- Presses on one end of an AA cell and passes its current to a soldered lead.
- Datum: the bay's end wall (x 0, into the bay positive) and the underside of the bay's roof (z 0); millimetres.
- Cell: axis at z -7.6; its end face or nub normally stands 3.7 from the wall. With a cell put in backwards, a 5.1 mm nub can come to 1.6.
- Wanted force: 1 to 3.5 N, current about 0.6 A.
- Roof: plastic, 1.5 thick, with a slot 3 wide against the wall; the contact is pushed up into it from below and must stay there.
- Lead: 1 mm across, soldered above the roof.
- Battery door: inner face at z -14.9.
- Cells are changed often; the unit gets dropped.
- 60,000 a year, the same part for either pole.

One bent strip can be spring, conductor and fastening at once. I use 0.2 mm spring-hard 301 stainless, nickel plated so that it solders, and stamp it in a progressive die.

The back lies on the end wall. At its foot the strip folds up into a leaf 5.5 mm wide whose crown stands 4.6 mm from the wall when free, close to the cell's axis. A cell at 3.7 mm therefore presses it back 0.9 mm. At 3.5 N, over 6.6 mm of height, the fold sees 23.1 / 0.0367 = 630 MPa, well below this strip's yield. The inside bend radius is 0.8 mm, four thicknesses, so the hard strip doesn't crack.

The tip turns back and is only 0.8 mm long, to leave room when a reversed cell's nub pushes the leaf towards the wall. Full recovery from that is to be tested.

A 2.8 mm shank goes up through the roof. Its barbs bite 0.25 mm into each side of the slot, and 1.5 mm stands above for the lead.

CAD program (OpenSCAD, mm):

```openscad
// Cell contact. x = 0 is the bay's end wall; z = 0 is the foot of the fold, 14.6 below the underside of the bay's roof.
//
// BAY_TOP and FOLD_Z are the heights of that underside and of the foot in the case.

$fn = 96;

PLAY = 0.1;
BAY_TOP = 25;
BAY_ROOF = 1.5;
STRIP = 0.2;
STRIP_R = 0.8;
LEAF_W = 5.5;
SHANK_W = 3;
FOLD_Z = 10.4;
BACK = BAY_TOP - FOLD_Z - STRIP_R - STRIP;  // a contact's back up to the bay's roof
BACK_BAR = 4;  // the bar across it
TAIL = 1.5;  // the solder tail over the roof
SHANK_BITE = 0.25;  // of each barb into its slot
LEAF = [[135, 0.2], [21, 6.1], [70, 0.8]];  // each bend's angle, and the flat after it

function reversed(points) = [for (i = [len(points) - 1 : -1 : 0]) points[i]];

// The point at a length and an angle from another.
function polar(point, length, angle) = point + length * [cos(angle), sin(angle)];

// One side of the leaf: the points of its arcs, and its tip.
function bends(radius, i = 0, centre = [STRIP_R + STRIP, STRIP_R + STRIP], heading = -90) =
    i == len(LEAF)
        ? [polar(centre, radius, heading - 90)]
        : let (
            angle = LEAF[i][0],
            flat = LEAF[i][1],
            steps = ceil(angle * $fn / 360),
            next = heading + angle
        )
        concat(
            [for (k = [0 : steps]) polar(centre, radius, heading - 90 + angle * k / steps)],
            bends(radius, i + 1, polar(centre, flat, next), next)
        );

// A contact's barbed shank, across and along it.
module shank(tail) {
    half = SHANK_W / 2 - PLAY;
    edge = [
        [half, 0],
        [half, 0.4],
        [SHANK_W / 2 + SHANK_BITE, 0.4],
        [half, BAY_ROOF],
        [half, BAY_ROOF + tail]
    ];
    polygon(concat(edge, [for (p = reversed(edge)) [-p[0], p[1]]]));
}

module leaf() {
    outer = bends(STRIP_R + STRIP);
    inner = bends(STRIP_R);
    rotate([90, 0, 0])
        linear_extrude(LEAF_W, center = true)
            polygon(concat([[0, BACK]], outer, reversed(inner), [[STRIP, BACK]]));
}

module back() {
    translate([0, 0, BACK + STRIP_R + STRIP])
        rotate([90, 0, 90])
            linear_extrude(STRIP)
                union() {
                    translate([-LEAF_W / 2, -BACK_BAR])
                        square([LEAF_W, BACK_BAR]);
                    shank(TAIL);
                }
}

union() {
    leaf();
    back();
}
```
